An air cylinder swings a flap folder through 90° ten times a minute. Its rod eye, 11.6 mm wide, sits on an 8 mm pin between two levers whose inner faces are 57.3 mm apart. The eye has to stay in the middle, and one of these parts on each side of it keeps it there. The cylinder pushes with 295 N, but sideways it gives no more than about 30 N, when the rod lies slightly askew. Nothing may pinch the eye, which must turn freely on its pin. The folders hang on a moving head. There are eight per machine, 160 a year.

Between eye and lever there are (57.3 − 11.6) / 2 = 22.85 mm to fill on each side. A plain sleeve on the pin does it.

I make it 22.55 mm long, which leaves 0.3 mm of play per side, so tightening the pin can't clamp the eye. The bore is 9 mm on the 8 mm pin, loose enough to need no fit. The outside is 13 mm, so a 2 mm wall bears on the eye's flank. 30 N on that ring's 69 mm² is under 1 MPa, so strength asks for nothing more.

Tube of 13 × 2 mm already has both diameters. The lathe only faces and parts it to length, which is the one size that matters. Aluminium is strong enough, cuts quickly and adds 4 g apiece to the moving head.

CAD program (OpenSCAD, mm):

```openscad
// Eye sleeve.

$fn = 96;

T6 = 6.35;
SLEEVE_BORE = 9;
FOLDER_ARM_X = 35;
CLEVIS_GAP = 12;

d = 13;
inside = SLEEVE_BORE;
length = FOLDER_ARM_X - T6 - CLEVIS_GAP / 2 - 0.1;
eps = 0.01;

module bore(d, length) {
    translate([0, 0, -eps])
        cylinder(d = d, h = length + 2 * eps);
}

difference() {
    cylinder(d = d, h = length);
    bore(inside, length);
}
```
